A gripper's head angle is read from a magnet at the tail of its turning stack. This part closes the stack's hollow neck and carries that magnet. Heights are from the magnet's lower face, upward, in mm.

- Magnet: 6 across, 2.5 thick, magnetised across; its face is at 0 and looks down at the sensor. It must run true and its field must not be drawn aside.
- Neck: bore 10.05, outside 11.97, end face at 2.5.
- A brake fills the bore from 5.2 upward and must not be touched.
- A slip ring, bore 12, has to pull off downward over the part.
- A fixed plate with a 10 mm hole reaches up to 0.5.
- It turns at up to 1,400 deg/s; the load is only its own weight.
- 1,500 a year, bonded joints allowed.

Aluminium leaves the magnet's field alone, and 6061-T6 turns cleanly. The magnet's seat and the spigot are cut in one chucking, because any offset between them shows as an error in the angle.

The spigot is 10 mm across and 2.3 mm long. It leaves 0.025 mm all round for the bond and ends 0.4 mm short of the brake. A flange 1 mm thick sets the height against the neck's end; at 11.6 mm it stays inside the slip ring's 12 mm bore. Below it the nose narrows to 8 mm, so it turns in the plate's hole with 1 mm all round, while the flange stays 1 mm above the plate. The magnet is bonded in a 6.05 mm seat 2.5 mm deep, flush with the nose.

The model, in FreeCAD:

```python
"""Neck cap. Bonded in the neck behind the brake; it holds the head's encoder magnet. z = 0 is the magnet's face."""

import FreeCAD as App
import Part
from FreeCAD import Vector

EDGE = 0.3
BOND_GAP = 0.05
MAGNET_D = 6
MAGNET_T = 2.5
MAGNET_Z = 46
BRAKE_D = 10
CAP_NOSE, CAP_FLANGE, CAP_SPIGOT_H = (8, 1.5), (11.6, 1), 2.3  # the neck's cap carries the head's encoder magnet
NECK_Z = MAGNET_Z + CAP_NOSE[1] + CAP_FLANGE[1]


def lathe_section(*points):
    """Half the section of a turned piece, from (diameter, z); a third number chamfers that corner."""
    corners = [Vector(p[0] / 2, 0, p[1]) for p in points]
    outline = []
    for i, (p, corner) in enumerate(zip(points, corners)):
        if len(p) == 3:
            for neighbour in (corners[i - 1], corners[(i + 1) % len(corners)]):
                outline.append(corner + (neighbour - corner).normalize() * p[2])
        else:
            outline.append(corner)
    return Part.Face(Part.makePolygon(outline + outline[:1]))


(nose_d, nose_l), flange_d, seat = CAP_NOSE, CAP_FLANGE[0], MAGNET_D + BOND_GAP
shoulder = NECK_Z - MAGNET_Z
section = lathe_section((0, MAGNET_T), (seat, MAGNET_T), (seat, 0), (nose_d, 0, EDGE), (nose_d, nose_l), (flange_d, nose_l, EDGE), (flange_d, shoulder),
                        (BRAKE_D, shoulder), (BRAKE_D, shoulder + CAP_SPIGOT_H, EDGE), (0, shoulder + CAP_SPIGOT_H))
cap = section.revolve(Vector(0, 0, 0), Vector(0, 0, 1), 360)

result = cap
Part.show(result)
```
